Design the output shaft of a micro servo with its last wheel. Heights are from the servo's base, in millimetres.

From below it meets: a sensor rotor with a D socket, z 10 to 12, flat 0.34 from the axis, on the pinion's side at mid-travel, round 1.36; a bush, bore 1.4 with a 0.05 chamfer on top, z 12.2 to 15.0, whose top takes thrust; an idler gear, bore 1.8 with a 0.2 chamfer on top, up to z 17.35; a 10-tooth pinion, 0.3 module, +0.35 shift, 20°, at 6.0 centres, z 17.1 to 19.95, ratio 3:1; a 4 x 7 x 2 ball bearing from z 21.2; and a horn on the standard 25-tooth, 3.9 spline, z 24.5 to 27.3, held by an M2 x 5 screw whose head seats at z 28.5.

Case lugs from z 19.95, from 3.5 radius out to the case wall at 4.9, must stop it 90° each way from mid-travel; their faces lie 0.5 past the axis, on the pinion's side. The roof is z 21.1.

Stall is 0.255 N·m, with 30 N of pushrod pull at z 28.1. The bush then reacts with 46 N. Make 30,000 a year; our finest hob is 0.3 module.

The spline is only about 0.14 module, and stop, key and wheel share one shaft. Metal injection moulding gives them all in one piece of 42CrMo4. After tapping and hardening, the three journals are ground in one holding so that they share an axis.

The wheel has 30 teeth and is 2.3 mm wide, for 0.255 / 0.0045 = 57 N at the pitch circle. It is cored 1.15 mm deep from below to even out the section.

The tail is a 1.38 mm journal, then a 1.78 mm axle for the idler. The step between them stands on the bush. Where the axle's root fillet begins, bending is 46 x 3.65 / 0.55 = about 300 MPa, safe in hardened steel.

The bearing seat is 3.99 mm, so the bearing slips off for service. The hub below leaves 0.1 mm of end play. One flat, 0.35 mm from the axis, keys the sensor in one position only. A bar 1 mm wide on top of the wheel, 4.7 mm long, meets the lugs.

The model, in CadQuery:

```python
"""Output gear. Key, journal, thrust shoulder, the second gear's axle, last wheel, stop, bearing seat and spline in one piece."""

from math import acos, cos, pi, radians, sin, tan
import cadquery as cq

WIDTH = 11.0
LEAD_IN = 0.3
DECK_Z = 13.8
PLAY = 0.1
STAGES = [(0.2, 9, 41, 0.4), (0.2, 13, 47, 0.5), (0.25, 12, 36, 0.5), (0.3, 10, 30, 0.35)]
PRESSURE_ANGLE = 20
DEDENDUM = 1.25
BACKLASH = 0.05  # comes off the wheels
WHEEL_T = [0.5, 0.75, 1.2, 2.3]  # the first, second, third and output wheels
PAD_H, WHEEL_GAP = 0.15, 0.35  # the gap between overlapping wheels is more than any end play
WHEEL_Z = [DECK_Z + PAD_H + sum(WHEEL_T[:k]) + k * WHEEL_GAP for k in range(4)]
END_PLAY = 0.1
GEAR_BORE = [1.02, 1.8, 1.02]
BORE_LEAD_IN = 0.2
RECESS_FROM, RECESS_TO, WEB_T = 2.1, 3.4, 0.7  # the two thick wheels are cored out from below
BEARING_BORE = 4.0
BEARING_W = 2.0
BEARING_Z = 21.2
BUSH_BORE = 1.4
BUSH_Z = 12.2
COLLAR_D = 3.2
COLLAR_NEST = 0.2
SHOULDER_R = 0.05
BUSH_TOP = WHEEL_Z[1] + COLLAR_NEST
SLIP_FIT, RUNNING_FIT = 0.01, 0.02
SEAT_D, AXLE_D, JOURNAL_D = BEARING_BORE - SLIP_FIT, GEAR_BORE[1] - RUNNING_FIT, BUSH_BORE - RUNNING_FIT
HUB_D, HUB_TOP, SPLINE_Z, SHAFT_TOP = 4.8, BEARING_Z - END_PLAY, 24.3, 27.3
SPLINE_D, SPLINE_TEETH, SPLINE_ANGLE = 3.9, 25, 30  # 25-tooth 3.9 mm micro servo spline
SPLINE_MODULE = SPLINE_D / (SPLINE_TEETH + 2)
THREAD_D, THREAD_PITCH, THREAD_DEPTH, TAP_DRILL_DEPTH = 2.0, 0.4, 4.5, 5.5
KEY_FLAT, KEY_Z = 0.35, 10.2  # one flat, this far from the axis, turns the potentiometer
STOP_W, STOP_TOP, STOP_TIP = 1.0, 20.9, 4.7


def polar(radius, angle):
    return radius * cos(angle), radius * sin(angle)


def across(*points):
    """A side profile (y, z), drawn right through the body's width."""
    return cq.Workplane("YZ").polyline(points).close().extrude(2 * WIDTH, both=True)


def turned(*points):
    """A profile (radius, z), revolved about the Z axis."""
    return cq.Workplane("XZ").polyline(points).close().revolve(360, (0, 0, 0), (0, 1, 0))


def end_chamfer(radius, z, way, size):
    """The ring that chamfers an outer edge, or the ends of teeth, on a face at z that looks up (way = 1) or down (way = -1)."""
    return turned((radius - 2 * size, z + way * size), (radius + size, z + way * size), (radius + size, z - 2 * way * size))


def teeth(module, count, shift=0.0, pressure=PRESSURE_ANGLE, thinner=0.0, addendum=1.0, dedendum=DEDENDUM, round_root=True):
    """The outline of an involute gear with a tooth on +x. Its roots are one full round; a spline's are flat."""
    pitch_r, angle, step = module * count / 2, radians(pressure), 2 * pi / count
    base_r = pitch_r * cos(angle)
    tip_r, root_r = pitch_r + module * (addendum + shift), pitch_r - module * (dedendum - shift)
    at_base = (module * (pi / 2 + 2 * shift * tan(angle)) - thinner) / (2 * pitch_r) + tan(angle) - angle
    foot_r = root_r * tan(pi / 4 + (step / 2 - at_base) / 2) if round_root else root_r
    low = max(base_r, foot_r)
    flank = [(r, at_base - tan(acos(base_r / r)) + acos(base_r / r)) for r in (low, (low + tip_r) / 2, tip_r)]
    (_, foot), (mid_r, mid), (_, crest) = flank
    outline = cq.Workplane("XY").moveTo(*polar(low, -foot))
    for middle in [k * step for k in range(count)]:
        outline = (
            outline.threePointArc(polar(mid_r, middle - mid), polar(tip_r, middle - crest))
            .threePointArc(polar(tip_r, middle), polar(tip_r, middle + crest))
            .threePointArc(polar(mid_r, middle + mid), polar(low, middle + foot))
            .threePointArc(polar(root_r, middle + step / 2), polar(low, middle + step - foot))
        )
    return outline.close()


def recess(z, depth):
    """The ring that is cored out of a thick wheel's underside."""
    ring = turned((RECESS_FROM, z), (RECESS_TO, z), (RECESS_TO - 0.1, z + depth), (RECESS_FROM + 0.1, z + depth))
    return ring.faces(">Z").edges().fillet(0.2)


def geared_wheel(stage):
    """A stage's wheel on z = 0; the ends of its teeth are chamfered below, to drop into mesh."""
    module, _, count, shift = STAGES[stage]
    wheel = teeth(module, count, -shift, thinner=BACKLASH).extrude(WHEEL_T[stage])
    wheel = wheel.cut(end_chamfer(module * (count / 2 + 1 - shift), 0, -1, module / 2))
    if WHEEL_T[stage] > 1.5 * WEB_T:
        wheel = wheel.cut(recess(0, min(WHEEL_T[stage] - WEB_T, WHEEL_T[stage] / 2)))
    return wheel


wheel_z, wheel_top, seat_top = WHEEL_Z[3], WHEEL_Z[3] + WHEEL_T[3], BEARING_Z + BEARING_W
journal_r, axle_r, seat_r, neck_r = JOURNAL_D / 2, AXLE_D / 2, SEAT_D / 2, SPLINE_D / 2 + 0.01

# Under the wheel: the axle with a rounded root, the shoulder that stands on the bush, and the journal with its key
tail = (
    cq.Workplane("XZ")
    .moveTo(0, KEY_Z)
    .lineTo(journal_r - LEAD_IN / 2, KEY_Z)
    .lineTo(journal_r, KEY_Z + LEAD_IN)
    .lineTo(journal_r, BUSH_TOP - SHOULDER_R)
    .tangentArcPoint((journal_r + SHOULDER_R, BUSH_TOP), relative=False)
    .lineTo(axle_r, BUSH_TOP)
    .lineTo(axle_r, wheel_z - BORE_LEAD_IN)
    .tangentArcPoint((axle_r + BORE_LEAD_IN, wheel_z), relative=False)
    .lineTo(COLLAR_D / 2, wheel_z)
    .lineTo(COLLAR_D / 2, wheel_top)
    .lineTo(0, wheel_top)
    .close()
    .revolve(360, (0, 0, 0), (0, 1, 0))
    .cut(across((KEY_FLAT, KEY_Z), (JOURNAL_D, KEY_Z), (JOURNAL_D, BUSH_Z), (KEY_FLAT, BUSH_Z - PLAY)))
)

# Above it: hub, bearing seat and spline
hub = turned((0, wheel_top), (HUB_D / 2, wheel_top), (HUB_D / 2, HUB_TOP), (seat_r, HUB_TOP), (seat_r, seat_top),
             (neck_r, seat_top + LEAD_IN), (neck_r, SPLINE_Z), (0, SPLINE_Z))
spline = (
    teeth(SPLINE_MODULE, SPLINE_TEETH, pressure=SPLINE_ANGLE, dedendum=0.7, round_root=False)
    .extrude(SHAFT_TOP - SPLINE_Z)
    .translate((0, 0, SPLINE_Z))
    .cut(end_chamfer(SPLINE_D / 2, SHAFT_TOP, 1, LEAD_IN))
)

# The stop that meets the lugs under the roof
stop = cq.Workplane("XY", origin=(0, -STOP_TIP, wheel_top)).box(STOP_W, STOP_TIP, STOP_TOP - wheel_top, centered=(True, False, False))

# The horn screw's tapped hole
shaft_end = cq.Workplane("XY", origin=(0, 0, SHAFT_TOP))
thread = shaft_end.circle(THREAD_D / 2).extrude(-THREAD_DEPTH)
tap_drill = shaft_end.circle((THREAD_D - THREAD_PITCH) / 2).extrude(-TAP_DRILL_DEPTH)

gear = (
    geared_wheel(3)
    .translate((0, 0, wheel_z))
    .union(tail)
    .union(hub)
    .union(spline)
    .union(stop)
    .cut(thread)
    .cut(tap_drill)
)

result = gear
```
